- Body of a linear axis: carries a guide rail, encloses a screw drive, bolts to a bed at z = 0. Datum: middle of the underside; x along, y across.
- Cap faces 231 mm apart; width up to 69.
- A Ø30 barrel travels along y -4.5, z 22.5; its 7 mm web passes out upward.
- Rail: foot 16 wide, underside z 40, middle y 17; six M4 threads underneath at 40 pitch, for screws with 7 mm heads.
- Cover strip above the web: 1.6 thick, top z 44, 11.4 wide, 12 over its snap ridges.
- Each cap: Ø31.5 x 3 spigot on the barrel's axis, Ø3 dowel at (29, 37), both needing 0.25 play a side; M4 screws at (±28.5, 6.5), (28.5, 31), (-22, 31).
- Size 5 slot nuts below and both sides; two T-slot 8 switches in front.
- Rail load 1,850 N across, 51 N m.
- 1,500 a year.

One constant section does nearly everything here, so it is extruded in 6063-T6, sawn and milled. The die leaves stock on the rail's seat and a bridge across the slot; the mill removes both.

The chamber is 31 mm across and the slot 8 mm wide, which leaves 0.5 mm around barrel and web. The rail's seat is 16.1 mm wide: the rail lies against the front flank, with 0.1 mm behind it. The strip's seat closes over the ridges by nearly 0.2 mm a side and flares at the top to guide them in.

One base slot lies under the rail, but its 5.2 mm mouth will not pass a 7 mm screw head. Keyholes in the rail's seat let the heads drop in from above, and 4.5 mm holes in the slot's floor admit the key.

At each end a 32 mm counterbore and a 3.5 mm dowel hole give the caps their play. Chamfers lead barrel and web in.

The part in CadQuery (millimetres):

```python
"""Profile. Origin: the middle of the underside. At each end a cone and two chamfers lead barrel and web into chamber and slot."""

from math import cos, radians, sin, tan
import cadquery as cq

PITCH = {1.4: 0.3, 2.5: 0.45, 3: 0.5, 4: 0.7, 5: 0.8}
CLEARANCE = {1.4: 1.5, 2.5: 2.9, 3: 3.4, 4: 4.5}
DRILL_POINT = 140
MOUTH = 0.3  # chamfer on small holes
LEAD_IN = 0.5  # chamfer at the slot's ends, and room under a cap's spigot
PROFILE_L = 231
AXIS_Y, AXIS_Z, RAIL_Y = -4.5, 22.5, 17
PROFILE_W, PROFILE_H = 67, 44
KNEE_Z, SHOULDER_ANGLE = 25.3, 25
BACK_CHAMFER = 4
DIE_R = 0.2
CHAMBER_D, SLOT_W, WALL = 31, 8, 2
NUT_SLOT_MOUTH, NUT_SLOT_LIP, NUT_SLOT_W, NUT_SLOT_DEPTH, NUT_SLOT_FLOOR = 5.2, 1.8, 11.5, 6.4, 5  # size 5 slot nuts
SIDE_SLOT_Z = 20  # in both sides
BASE_SLOT_PITCH = 2 * RAIL_Y  # one slot lies under the rail, whose screws are reached through its mouth
SENSOR_MOUTH, SENSOR_LIP, SENSOR_W, SENSOR_DEPTH = 5.3, 1.6, 6.3, 4.6  # T-slot 8 proximity switches
SENSOR_FIRST, SENSOR_PITCH = 8.5, 8.4  # up the shoulder from its knee
LEAD_WAY_W, LEAD_WAY_DEPTH, LEAD_WAY_SET = 2.4, 6.8, 1  # takes a switch's lead, beside the lower slot
VOID_R = 1.5
VOID_FLOOR, VOID_ROOF, VOID_Y = 8.5, 34.5, 25
VOIDS = [(AXIS_Y, VOID_Y, VOID_FLOOR, VOID_ROOF), (AXIS_Y, -VOID_Y, VOID_FLOOR, 17), (-12, -19, AXIS_Z, 41.5)]  # from y, to y, floor, roof
CAP_SCREW_Y, CAP_SCREW_INNER_Y, CAP_SCREW_LOW, CAP_SCREW_HIGH = 28.5, -22, 6.5, 31
CAP_SCREWS = [(CAP_SCREW_Y, CAP_SCREW_LOW), (-CAP_SCREW_Y, CAP_SCREW_LOW), (CAP_SCREW_Y, CAP_SCREW_HIGH), (CAP_SCREW_INNER_Y, CAP_SCREW_HIGH)]
CAP_THREAD = 15
CAP_PLAY, SPIGOT_SEAT, SPIGOT_L = 0.25, 32, 3
DOWEL_AT = (29, 37)
DOWEL_D = 3
DOWEL_DEPTH = 5.5
RAIL_FOOT = 16
RAIL_Z = 40
SEAT_PLAY = 0.1  # the rail lies against its seat's front flank, and this room is behind it
SEAT_Y, SEAT_W = RAIL_Y + SEAT_PLAY / 2, RAIL_FOOT + SEAT_PLAY
RAIL_SCREWS, RAIL_SCREW_PITCH = 6, 40
HEAD_WAY_D, RAIL_SHIFT = 8, 8  # keyholes in the rail's seat: the screws' heads drop through, and the rail is pushed home
STRIP_W = 11.4
STRIP_T, STRIP_PLAY = 1.6, 0.1
SNAP, SNAP_Z, SNAP_ANGLE = 0.3, 0.7, 30  # a ridge on each flank, sloped alike for the way in and out
SNAP_SLOPE = tan(radians(SNAP_ANGLE))
SNAP_TOP = SNAP_Z + SNAP / SNAP_SLOPE
STRIP_Z = PROFILE_H - STRIP_T


def section_plane():
    """The section's (y, z), at the left end."""
    return cq.Workplane("YZ", origin=(-PROFILE_L / 2, 0, 0))


def axis_plane():
    """At the left end of the chamber's axis, with x upwards."""
    return cq.Workplane(cq.Plane((-PROFILE_L / 2, AXIS_Y, AXIS_Z), xDir=(0, 0, 1), normal=(1, 0, 0)))


def prism(corners):
    """A bar of the profile's length through corners (y, z)."""
    return section_plane().polyline(corners).close().extrude(PROFILE_L)


def both_sides(half):
    """Corners (u, v) on one side of u = 0, followed by their mirror image."""
    return half + [(-u, v) for u, v in reversed(half)]


def turned(at, corners):
    """A round solid at (y, z) in the right end, from its half section: corners are (diameter, place along the axis)."""
    return (
        cq.Workplane("XY", origin=(PROFILE_L / 2, *at))
        .polyline([(place, d / 2) for d, place in corners])
        .close()
        .revolve(360, (0, 0, 0), (1, 0, 0))
    )


def point_length(d):
    return d / 2 / tan(radians(DRILL_POINT / 2))


def hole(at, *steps):
    """What drills and cutters take away from the right end: steps of (diameter, depth), widest first."""
    corners, top = [(0, 0), (steps[0][0] + 2 * MOUTH, 0)], MOUTH
    for d, depth in steps:
        corners += [(d, -top), (d, -depth)]
        top = depth
    return turned(at, [*corners, (0, -top - point_length(steps[-1][0]))])


def tap_drill(size):
    return size - PITCH[size]


def drill_depth(size, thread):
    """How deep a blind thread is drilled."""
    return round(thread + 2.5 * PITCH[size], 1)


def tapped(at, size, thread):
    return hole(at, (size, thread), (tap_drill(size), drill_depth(size, thread)))


def nut_slot(mouth, inward):
    """Corners of a size 5 slot whose mouth is at (y, z)."""
    flank = NUT_SLOT_DEPTH - (NUT_SLOT_W - NUT_SLOT_FLOOR) / 2
    half = [(NUT_SLOT_MOUTH / 2, -1), (NUT_SLOT_MOUTH / 2, NUT_SLOT_LIP), (NUT_SLOT_W / 2, NUT_SLOT_LIP), (NUT_SLOT_W / 2, flank), (NUT_SLOT_FLOOR / 2, NUT_SLOT_DEPTH)]
    return [(mouth[0] + deep * inward[0] + across * inward[1], mouth[1] + deep * inward[1] - across * inward[0]) for across, deep in both_sides(half)]


def on_shoulder(up, deep):
    """The (y, z) that lies up the shoulder from its knee, and deep under its face."""
    s, c = sin(radians(SHOULDER_ANGLE)), cos(radians(SHOULDER_ANGLE))
    return -PROFILE_W / 2 + up * s + deep * c, KNEE_Z + up * c - deep * s


def sensor_slot(up, lead_way):
    half = [(SENSOR_MOUTH / 2, -1), (SENSOR_MOUTH / 2, SENSOR_LIP), (SENSOR_W / 2, SENSOR_LIP), (SENSOR_W / 2, SENSOR_DEPTH)]
    lower = [(-across, deep) for across, deep in reversed(half)]
    if lead_way:
        near = LEAD_WAY_SET - SENSOR_W / 2
        far = near - LEAD_WAY_W
        lower = [(near, SENSOR_DEPTH), (near, LEAD_WAY_DEPTH), (far, LEAD_WAY_DEPTH), (far, SENSOR_DEPTH - LEAD_WAY_SET), *lower[1:]]
    return [on_shoulder(up + across, deep) for across, deep in half + lower]


def strip_seat():
    """Its lips flare at the top, and close over the ridges on the strip's flanks."""
    lip = STRIP_W / 2 + STRIP_PLAY
    half = [(lip + SNAP, 0), (lip + SNAP, SNAP_Z), (lip, SNAP_TOP), (lip + STRIP_T * SNAP_SLOPE, SNAP_TOP + STRIP_T)]
    return [(AXIS_Y + y, STRIP_Z + z) for y, z in both_sides(half)]


def at_slot_floor(edge):
    """Whether an edge is where the slot opens into the strip's seat."""
    at = edge.Center()
    return abs(at.z - STRIP_Z) < 0.01 and abs(at.y - AXIS_Y) < SLOT_W / 2 + DIE_R


# The extruded section
side = PROFILE_W / 2
shoulder_y = -side + (PROFILE_H - KNEE_Z) * tan(radians(SHOULDER_ANGLE))
profile = prism([(-side, 0), (side, 0), (side, PROFILE_H - BACK_CHAMFER), (side - BACK_CHAMFER, PROFILE_H), (shoulder_y, PROFILE_H), (-side, KNEE_Z)])
profile = profile.cut(axis_plane().circle(CHAMBER_D / 2).extrude(PROFILE_L))
profile = profile.cut(axis_plane().rect(PROFILE_H, SLOT_W, centered=(False, True)).extrude(PROFILE_L))
for mouth, inward in [((-side, SIDE_SLOT_Z), (1, 0)), ((side, SIDE_SLOT_Z), (-1, 0)), ((-BASE_SLOT_PITCH / 2, 0), (0, 1)), ((BASE_SLOT_PITCH / 2, 0), (0, 1))]:
    profile = profile.cut(prism(nut_slot(mouth, inward)))
for k in (0, 1):
    profile = profile.cut(prism(sensor_slot(SENSOR_FIRST + k * SENSOR_PITCH, lead_way=k == 0)))
profile = profile.cut(prism(strip_seat()))
profile = profile.edges("|X").filter(lambda edge: not at_slot_floor(edge)).fillet(DIE_R)

# The rail's seat
profile = profile.cut(section_plane().moveTo(SEAT_Y, RAIL_Z).rect(SEAT_W, PROFILE_H, centered=(True, False)).extrude(PROFILE_L))

# Voids around the chamber's wall
barrel = axis_plane().circle(CHAMBER_D / 2 + WALL).extrude(PROFILE_L)
for y0, y1, floor, roof in VOIDS:
    void = (
        section_plane()
        .moveTo((y0 + y1) / 2, (floor + roof) / 2)
        .rect(abs(y1 - y0), roof - floor)
        .extrude(PROFILE_L)
        .cut(barrel)
        .edges("|X")
        .fillet(VOID_R)
    )
    profile = profile.cut(void)

# Both ends are alike
seat_floor = SPIGOT_L + LEAD_IN
end_cuts = [
    turned(
        (AXIS_Y, AXIS_Z),
        [(0, 0), (SPIGOT_SEAT + 2 * MOUTH, 0), (SPIGOT_SEAT, -MOUTH), (SPIGOT_SEAT, -seat_floor), (SPIGOT_SEAT - 2, -seat_floor - 1), (0, -seat_floor - 1)],
    ),
    cq.Workplane("XY", origin=(PROFILE_L / 2, AXIS_Y, AXIS_Z))
    .polyline([(-deep, y) for y, deep in both_sides([(SLOT_W / 2 + LEAD_IN, 0), (SLOT_W / 2 - LEAD_IN, 2 * LEAD_IN)])])
    .close()
    .extrude(STRIP_Z - AXIS_Z),
    *[tapped(at, 4, CAP_THREAD) for at in CAP_SCREWS],
    hole(DOWEL_AT, (DOWEL_D + 2 * CAP_PLAY, DOWEL_DEPTH)),
]
for tool in end_cuts:
    profile = profile.cut(tool).cut(tool.mirror("YZ"))

# Keyholes in the rail's seat
profile = profile.cut(
    cq.Workplane("XY", origin=(-RAIL_SHIFT / 2, RAIL_Y, VOID_ROOF))
    .rarray(RAIL_SCREW_PITCH, 1, RAIL_SCREWS, 1)
    .slot2D(RAIL_SHIFT + CLEARANCE[4], CLEARANCE[4])
    .extrude(RAIL_Z - VOID_ROOF)
)
profile = profile.cut(
    cq.Workplane("XY", origin=(-RAIL_SHIFT, RAIL_Y, VOID_ROOF))
    .rarray(RAIL_SCREW_PITCH, 1, RAIL_SCREWS, 1)
    .circle(HEAD_WAY_D / 2)
    .extrude(RAIL_Z - VOID_ROOF)
)

# A key reaches each rail screw through the floor of the base slot, between its lips
profile = profile.cut(
    cq.Workplane("XY", origin=(0, RAIL_Y, NUT_SLOT_LIP))
    .rarray(RAIL_SCREW_PITCH, 1, RAIL_SCREWS, 1)
    .circle(CLEARANCE[4] / 2)
    .extrude(VOID_FLOOR - NUT_SLOT_LIP)
)

result = profile
```
